Needed 6,000 times a year, three to a bed, this cross member ties together the two side rails of a care bed's upper frame, which are 50 mm deep with inner faces 420 mm either side of the middle. At the head and foot it passes the deck's weight to hangers 195 mm either side of the middle, up to 2,300 N on one of them; at the foot, two links 270 mm off the middle also push on it, with up to 3,500 N on one of them; at the head, a deck section lying level with the rail tops also rests on it through 5 mm pads. In the third place the knee motor, 110 mm off the middle, pushes lengthwise on a bracket below it with up to 4,000 N.

One section serves all three places, so the worst of them sizes it. That is the motor's push, which bends the beam sideways: 4,000 N x 310 x 530 / 840 mm = 782 N·m with the ends taken as hinged.

A 30 x 40 x 2 mm tube has 2,390 mm³ in that direction and reaches about 330 MPa, against 355 MPa for S355 steel. A 1.5 mm wall would pass 400 MPa.

The 40 mm side stands upright. Centred on the 50 mm rails, it ends 5 mm below their tops, which is the room for the pads. The tube is sawn square to 840 mm and welded between the rails. Brackets are welded on, so it needs no holes. It is powder-coated with the frame.

The model, in OpenSCAD:

```openscad
// Frame beam.

$fn = 96;

BEAM_TUBE = [30, 40, 2];
FRAME_TUBE = [25, 50, 2];
CORNER = 1.5; // corner radius of a tube, in walls
FRAME_Y = 445;
FRAME_IN = FRAME_Y - FRAME_TUBE[0];

w = BEAM_TUBE[0];
h = BEAM_TUBE[1];
wall = BEAM_TUBE[2];
x0 = -FRAME_IN;
x1 = FRAME_IN;

module rounded_rect(size, r) {
    offset(r = r)
        offset(delta = -r)
            square(size, center = true);
}

translate([x0, 0, 0])
    rotate([90, 0, 90])
        linear_extrude(height = x1 - x0)
            difference() {
                rounded_rect([w, h], CORNER * wall);
                rounded_rect([w - 2 * wall, h - 2 * wall], (CORNER - 1) * wall);
            }
```
